This part is the fixed platform of a small light-following turntable, and 100 are needed a year. Measured from the turntable axis, a motor hangs below it with a 12 × 10 mm face, a 4 mm boss 0.8 mm high and two M1.6 threads at x = ±4.5 mm; the screws pull 250 N together through a 15 mm steel washer plate on top. Three upright legs, 3 mm thick, stand at 90°, 210° and 330°, interlock with it from 20 mm outward and end about 30 mm out. A finger on the rotating head, 4 mm wide along the radius and 3 mm thick, runs at 11 mm radius and dips 2.3 mm below the platform's top; it points to −71° at rest and must be stopped 100° to each side, with 10.9 N. The room is dry.

Everything here is a flat outline, so I laser-cut it from 3 mm plywood. It is a triangle with cut corners, because it only has to reach the three legs. Slots 3.25 mm wide run outward from 20 mm and take them, with glue in the play.

A 4.2 mm hole clears the boss. A slot 2.2 mm wide through it clears both screws.

The stop is a curved slot, 5.4 mm wide, which leaves 0.7 mm on each side of the finger. Its ends are cut flat and lie 1.5 mm past the 100° lines, so half the finger's thickness is allowed for and its whole face lands: 10.9 N on about 9 mm² is 1.2 MPa. The slot's inner edge, at 8.3 mm, stays outside the washer plate, which ends at 7.5 mm. About 144° of solid wood still joins the middle to the rest.

CAD program (CadQuery, mm):

```python
"""Deck."""

import math

import cadquery as cq

PLY = 3
PLAY = 0.25  # of a tab in its slot, taken up by the glue
SLOT = PLY + PLAY
LEG_ANGLES = (90, 210, 330)
HALVING = 20  # where the slots of leg and deck bottom on each other
DECK_R, DECK_TIP = 30, 10  # reach and width of the three cut corners
BOSS_D = 4
BOSS_HOLE = BOSS_D + 0.2
SCREW_SPOTS = [(-4.5, 0), (4.5, 0)]
SCREW_SLOT_W = 2.2  # in the deck
HEAD_ANGLE = 19
SWING = 100  # to each side
FINGER_R, FINGER_W = 11, 4  # its middle from the axis, and its width along the radius
FINGER_PLAY = 0.7  # to the walls of the slot


def spot(radius, angle, aside=0):
    """The point at a radius and angle, moved aside square to that radius."""
    a = math.radians(angle)
    return (
        radius * math.cos(a) - aside * math.sin(a),
        radius * math.sin(a) + aside * math.cos(a),
    )


tips = [spot(DECK_R, angle, side * DECK_TIP / 2) for angle in LEG_ANGLES for side in (-1, 1)]
track, ahead = FINGER_W + 2 * FINGER_PLAY, HEAD_ANGLE - 90
inner, outer = FINGER_R - track / 2, FINGER_R + track / 2
start, end = ahead - SWING, ahead + SWING
stop_slot = (  # the finger meets its ends flat
    cq.Workplane("XY")
    .moveTo(*spot(outer, start))
    .threePointArc(spot(outer, ahead), spot(outer, end))
    .lineTo(*spot(outer, end, PLY / 2))
    .lineTo(*spot(inner, end, PLY / 2))
    .lineTo(*spot(inner, end))
    .threePointArc(spot(inner, ahead), spot(inner, start))
    .lineTo(*spot(inner, start, -PLY / 2))
    .lineTo(*spot(outer, start, -PLY / 2))
    .close()
    .extrude(PLY)
)
leg_slots = (  # take the legs
    cq.Workplane("XY")
    .polarArray(HALVING + DECK_R / 2, LEG_ANGLES[0], 360, len(LEG_ANGLES))
    .rect(DECK_R, SLOT)
    .extrude(PLY)
)
boss_hole = cq.Workplane("XY").circle(BOSS_HOLE / 2).extrude(PLY)
screw_slot = (  # N20 face: two M1.6, 9 apart
    cq.Workplane("XY")
    .slot2D(SCREW_SPOTS[1][0] - SCREW_SPOTS[0][0] + SCREW_SLOT_W, SCREW_SLOT_W)
    .extrude(PLY)
)
deck = (
    cq.Workplane("XY")
    .polyline(tips)
    .close()
    .extrude(PLY)
    .cut(leg_slots)
    .cut(boss_hole)
    .cut(screw_slot)
    .cut(stop_slot)
)

result = deck
```
